A floor-cleaning pump should move about 21 m³/h at 3 m of head, at 3,000 rpm, clockwise seen from above. Its water has passed a strainer with slots 5 mm wide and one 10 mm hole in the middle of its floor, so sand, grit and a few pebbles up to 10 mm come through. Design the impeller.

Datum: the shaft's shoulder, up positive. Above it the shaft is 11.95 mm; below it is an M8 thread that ends at −19 mm. A washer and lock nut, together 10.8 mm high, clamp from below. A drive pin of 3 × 20 mm crosses the shaft at +10. A face seal, 24 mm in diameter, stands on the impeller's top at +13. The chamber is 104 mm in diameter, from −29 to +22. Water enters from below through a 62 mm eye, whose rim reaches up to −26. Peak torque is 1.8 N·m. 30 a year, no tooling.

Grit rules out close running gaps, so I make the impeller open below. The vanes end at −15, 11 mm above the inlet's rim: twice what the slots let through, but only 1 mm more than the strainer's hole does. This costs efficiency, and the flow is to be tested.

At 80 mm diameter the rim runs at 12.6 m/s. Then u²/2g is about 8 m, which leaves room for losses above the 3 m needed. Three vanes, 4 mm thick and swept back, leave wide passages. A 4 mm disc on top carries them.

PA12 doesn't corrode, and powder printing makes curved vanes without a tool. Plastic threads would strip, so the 28 mm hub is clamped between the shaft's shoulder and the washer. Its bore steps from 12.3 to 8.4 mm for that. The pin lies in an open slot of 21 × 3.3 mm and takes the torque. Its floor lies at +8, which leaves 0.5 mm of play under the pin: with a floor at +8.5, right at the pin's underside, a print that is 0.2 mm out could hang on the pin and miss the shoulder. The slot stays under the 24 mm seal. The hub ends at −5, which leaves the nut its full thread.

CAD program (build123d, mm):

```python
"""Impeller. Open, with three vanes swept back; it stands clear of the inlet's rim so that grit passes.
Heights are counted from the floor under the pump: the shaft's shoulder, the brief's datum, lies at z = 91."""

from build123d import *

LOW = (Align.CENTER, Align.CENTER, Align.MIN)
HIGH = (Align.CENTER, Align.CENTER, Align.MAX)
PIN = 12
IMPELLER_D, IMPELLER_Z, IMPELLER_SEAT, IMPELLER_SHOULDER, IMPELLER_PIN_Z = 80, (76, 104), 86, 91, 101


def at(x, y, z, way=(0, 0, 1), across=None):
    """A place whose z axis points the given way."""
    return Location(Plane((x, y, z), x_dir=across or ((0, 0, 1) if abs(way[0]) > 0.9 else (1, 0, 0)), z_dir=way))


def rod(place, d, length, mode=Mode.ADD):
    """A cylinder that starts at a place."""
    with Locations(place):
        Cylinder(d / 2, length, align=LOW, mode=mode)


def drill(place, d, depth):
    """A hole that goes in at a place, against its z axis."""
    with Locations(place):
        Cylinder(d / 2, depth, align=HIGH, mode=Mode.SUBTRACT)


def block(x, y, z, mode=Mode.ADD):
    """A box between two values on each axis."""
    with Locations((min(x), min(y), min(z))):
        Box(abs(x[1] - x[0]), abs(y[1] - y[0]), abs(z[1] - z[0]), align=Align.MIN, mode=mode)


(z0, z1), r = IMPELLER_Z, IMPELLER_D / 2
with BuildPart() as impeller:
    with BuildSketch(Plane.XY.offset(z0)):
        with PolarLocations(0, 3):
            SlotArc(Edge.make_three_point_arc((14, 0), (23, 16), (13, 35)), 4)
    extrude(amount=z1 - z0 - 1)
    rod(at(0, 0, z1 - 4), IMPELLER_D, 4)
    rod(at(0, 0, IMPELLER_SEAT), 28, z1 - IMPELLER_SEAT)
    drill(at(0, 0, z1), PIN + 0.3, z1 - IMPELLER_SHOULDER)
    drill(at(0, 0, z1), 8.4, z1 - z0)
    block((-10.5, 10.5), (-1.65, 1.65), (IMPELLER_PIN_Z - 2, z1), Mode.SUBTRACT)  # 0.5 of play under the pin, so that the hub meets the shoulder first

result = impeller.part
```
